A linear slide finds its home position when a flag on the carriage cuts the beam of a fixed optical switch. Positions are from the carriage's left side, at its motor end and the height of the screw: x inward, y away from the motor, z up.

- Carriage: two M2.5 threads in its side at y = 4 and 10, z = -2.5.
- Switch, with the carriage on its hard stop: beam at x = 1.8, y = -10.5, running up and down. Its fork is open 5 mm in height about z = 0, and closed outward of x = -3. Its front is flush with the motor plate's face, at y = -7.5. The wall behind it is at y = -13.7, and the wall inward of it at x = 6.
- The beam must be cut 1 mm before the stop. The fitter must be able to set this from 0.5 to 2.75 mm.
- The nut's flange, ahead of the carriage, begins at x = 6.6 at z = 0.
- No load; the flag touches nothing.
- 3,000 a year, indoors.

The carriage's side is upright but the fork lies flat, so the flag needs one quarter turn. It is laser-cut from 1 mm DC01, bent once at an inner radius of 1.5 mm and blackened. In the 5 mm fork that leaves 2 mm above and below.

The upright leg lies on the carriage's side, 6 mm high. One slot, 2.8 mm wide and 10.75 long, takes both screws: 8.5 mm for the screws themselves and 2.25 for setting the trip point.

The vane is 5.5 mm wide and ends at y = -11.5, so its tip meets the beam 1 mm before the stop. Set for the earliest trip it reaches -13.25, still 0.45 mm short of the wall. The leg is too high to enter the fork: it begins at y = -5.5, and at that setting reaches -7.25, 0.25 mm short of the fork's front. It spans x = -1 to 4.5, which covers the beam and clears both the fork's closed side and the nut's flange by about 2 mm, and the wall inward of the fork by 1.5 mm.

A round relief of 1 mm at the end of the bend keeps the leg from tearing there.

CAD program (build123d, mm):

```python
"""Flag. Origin: on the carriage's side, at its motor end and the height of the screw."""

from build123d import *

OVERRUN = 1  # from home, where the switch trips, to the hard stop
M25, M3, M4 = 2.5, 3, 4
CLEAR = {M25: 2.8, M3: 3.4, M4: 4.5}
WASHER_T = 0.5
PLATE_T = 15
FLANGE_T = 4
FORK_T = 6
FLAG_T, FLAG_BEND_R, FLAG_R = 1, 1.5, 0.8
FLAG_H, FLAG_BACK, FLAG_AHEAD = 6, 15, 5.5
TRIP_EARLIER, TRIP_LATER = 1.75, OVERRUN / 2  # the slot's travel: at either end the switch trips before the stop
FLAG_HOLE_Y = 7
FLAG_HOLES = 6
BLADE_FROM, BLADE_W, FLAG_RELIEF = 2, 5.5, 1
CARRIAGE_Y = PLATE_T + M3 + WASHER_T + FLANGE_T  # the nut's screw heads rest on the motor plate
FLAG_SLOT = FLAG_HOLES + M25 + TRIP_EARLIER + TRIP_LATER
FLAG_SLOT_Y = FLAG_HOLE_Y + (TRIP_EARLIER - TRIP_LATER) / 2
FLAG_HOLE_Z = (FLAG_T - FLAG_H) / 2  # from the screw's axis
BLADE_TO = CARRIAGE_Y - PLATE_T + FORK_T / 2 + OVERRUN  # cuts the beam at home

top = FLAG_T / 2
bend_z = -top - FLAG_BEND_R
with BuildPart() as flag:
    with BuildSketch(Plane.YZ) as leg:
        Polygon((-FLAG_AHEAD, top - FLAG_H), (FLAG_BACK, top - FLAG_H), (FLAG_BACK, top), (FLAG_RELIEF - BLADE_FROM, top),
                (FLAG_RELIEF - BLADE_FROM, bend_z), (-FLAG_AHEAD, bend_z), align=None)
        fillet(leg.vertices().filter_by(lambda v: v.X > 0 or v.Y < bend_z - FLAG_R), FLAG_R)
        with Locations((FLAG_RELIEF / 2 - BLADE_FROM, bend_z)):
            Circle(FLAG_RELIEF / 2, mode=Mode.SUBTRACT)
        with Locations((FLAG_SLOT_Y, FLAG_HOLE_Z)):  # the slot sets the trip point
            SlotOverall(FLAG_SLOT, CLEAR[M25], mode=Mode.SUBTRACT)
    extrude(amount=-FLAG_T)
    with BuildSketch(Plane.XY.offset(bend_z)):
        with Locations((0, -BLADE_FROM)):
            Rectangle(FLAG_T, FLAG_AHEAD - BLADE_FROM, align=Align.MAX)
    revolve(axis=Axis((FLAG_BEND_R, 0, bend_z), (0, 1, 0)), revolution_arc=90)
    with BuildSketch(Plane.XY.offset(-top)) as blade:
        inner, vane = BLADE_W - FLAG_T, -FLAG_AHEAD - FLAG_RELIEF
        Polygon((-FLAG_T, -BLADE_TO), (inner, -BLADE_TO), (inner, -BLADE_FROM), (FLAG_BEND_R, -BLADE_FROM), (FLAG_BEND_R, vane),
                (-FLAG_T, vane), align=None)
        corners = blade.vertices().group_by(Axis.X)
        fillet(corners[0] + corners[-1], FLAG_R)
    extrude(amount=FLAG_T)

result = flag.part
```
